Above a spraying drone's electronics there is a hexagonal service opening, 138 mm across flats, in a 2 mm aluminium plate; this part keeps spray and rain out of it. With the plate's upper face and the opening's centre as datum, the flats face the six arms. A flight controller of 40 x 54 mm stands up to 14 mm above the plate, with cables looping round it.

M3 nuts are fixed under the plate on each arm's line, 76 mm from the centre, and the heads of other bolts begin 88 mm out on the same lines. A foam seal 1.5 mm thick lies round the opening and works at 1 mm. The part sees sun, pesticide and the odd knock, and comes off for service. 500 a year.

Rain and spray should run off, so the cover is a hipped roof: 36 mm high at a flat ridge, falling to eaves about 20 mm up at the sides. Inside the ridge it leaves some 20 mm over the controller for cables. ASA takes the sun, and 2 mm walls keep it light. A shallow panel is sunk into the ridge.

The body is 145 mm across flats, so its walls stand outside the opening and on the seal. Six rounded ears, 2.5 mm thick, reach 81 mm out. That is enough for M3 screws at 76 mm and 7 mm short of the neighbouring bolt heads.

Under each ear a 6 mm stub projects 1 mm and bears on the plate. It sets the foam's squeeze, and a fitter cannot bend the ear by over-tightening. The roof's slopes and the 2° taper of its sides let the part leave a plain two-part mould.

CAD program (FreeCAD, mm):

```python
"""Cover. z = 0 is the underside of its walls and ears, 1 mm above the plate's upper face."""

import math
import FreeCAD as App
import Part
from FreeCAD import Vector

ARM_ANGLES = range(0, 360, 60)
M3_CLEAR = 3.4
COVER_AF, COVER_T, COVER_EAVE, COVER_SHOULDER, COVER_H = 145, 2, 20, 30, 36
COVER_RIDGE_W, COVER_RIDGE_L, COVER_TIP = 42, 90, 7
COVER_PANEL = (27, 80, 0.5)
COVER_SCREW_R, COVER_EAR_R, COVER_EAR_ARC, COVER_EAR_T = 76, 81, 40, 2.5
GASKET_SET = 1
LIMITER_D = 6


def polar(angle, r, aside=0.0):
    """The point r out along a ray, and so far to its left."""
    c, s = math.cos(math.radians(angle)), math.sin(math.radians(angle))
    return r * c - aside * s, r * s + aside * c


COVER_SCREWS = [polar(a, COVER_SCREW_R) for a in ARM_ANGLES]


def pin(d, a, b, draft=0.0):
    """A cylinder from a to b; with draft it narrows toward b."""
    way = b - a
    less = way.Length * math.tan(math.radians(draft))
    if draft:
        return Part.makeCone(d / 2, d / 2 - less, way.Length, a, way)
    return Part.makeCylinder(d / 2, way.Length, a, way)


def posts(d, points, z0, z1, draft=0.0):
    return [pin(d, Vector(x, y, z0), Vector(x, y, z1), draft) for x, y in points]


def outline(points):
    """A closed polygon as a wire."""
    return Part.makePolygon(points + points[:1])


def both_sides(points):
    """Half an outline and its mirror image."""
    return points + [(-x, y) for x, y in reversed(points)]


def hexagon(across_flats):
    """Flats toward the arms."""
    return [polar(a + 30, across_flats / math.sqrt(3)) for a in ARM_ANGLES]


def cover_body(inset=0.0):
    """A hexagonal hipped roof with a raised ridge."""
    flat, tip, ridge = COVER_AF / 2, COVER_AF / math.sqrt(3), COVER_RIDGE_W / 2
    across_flats = COVER_AF - 2 * inset
    less = COVER_H * math.tan(math.radians(2))
    bottom = outline([Vector(x, y, 0) for x, y in hexagon(across_flats)])
    top = outline([Vector(x, y, COVER_H) for x, y in hexagon(across_flats - 2 * less)])
    roof = Part.makeLoft([bottom, top], True, True)

    reach = tip + 1
    gable = [(flat + 1, 0), (flat + 1, COVER_EAVE - inset), (ridge + 4 - inset / 2, COVER_SHOULDER - inset), (ridge - inset / 2, COVER_H - inset)]
    profile = Part.Face(outline([Vector(x, -reach, z) for x, z in both_sides(gable)]))
    roof = roof.common(profile.extrude(Vector(0, 2 * reach, 0))).removeSplitter()

    hips = [(tip, 0), (tip, COVER_TIP - 1.25 * inset), (COVER_RIDGE_L / 2 - inset / 3, COVER_H - inset)]
    profile = Part.Face(outline([Vector(-reach, y, z) for y, z in both_sides(hips)]))
    roof = roof.common(profile.extrude(Vector(2 * reach, 0, 0))).removeSplitter()

    edges = [e for e in roof.Edges if e.CenterOfMass.z > 0.5]
    return roof.makeFillet(1 if inset else 2.5, edges)


def cover_rim():
    ear = Part.makeCylinder(COVER_EAR_ARC, COVER_EAR_T, Vector(COVER_EAR_ARC - COVER_EAR_R, 0, 0))
    return [ear.rotated(Vector(0, 0, 0), Vector(0, 0, 1), a) for a in ARM_ANGLES]


cover = cover_body().multiFuse(cover_rim()).removeSplitter()
cover = cover.cut(cover_body(COVER_T))

w, length, depth = COVER_PANEL
panel = Part.makeBox(w, length, depth, Vector(-w / 2, -length / 2, COVER_H - depth))
panel = panel.makeFillet(2, [e for e in panel.Edges if abs(e.CenterOfMass.z - (COVER_H - depth / 2)) < 0.01])
cover = cover.cut(panel)

cover = cover.multiFuse(posts(LIMITER_D, COVER_SCREWS, 0, -GASKET_SET, 3)).removeSplitter()
cover = cover.cut(posts(M3_CLEAR, COVER_SCREWS, -GASKET_SET, COVER_EAR_T))

result = cover.removeSplitter()
Part.show(result)
```
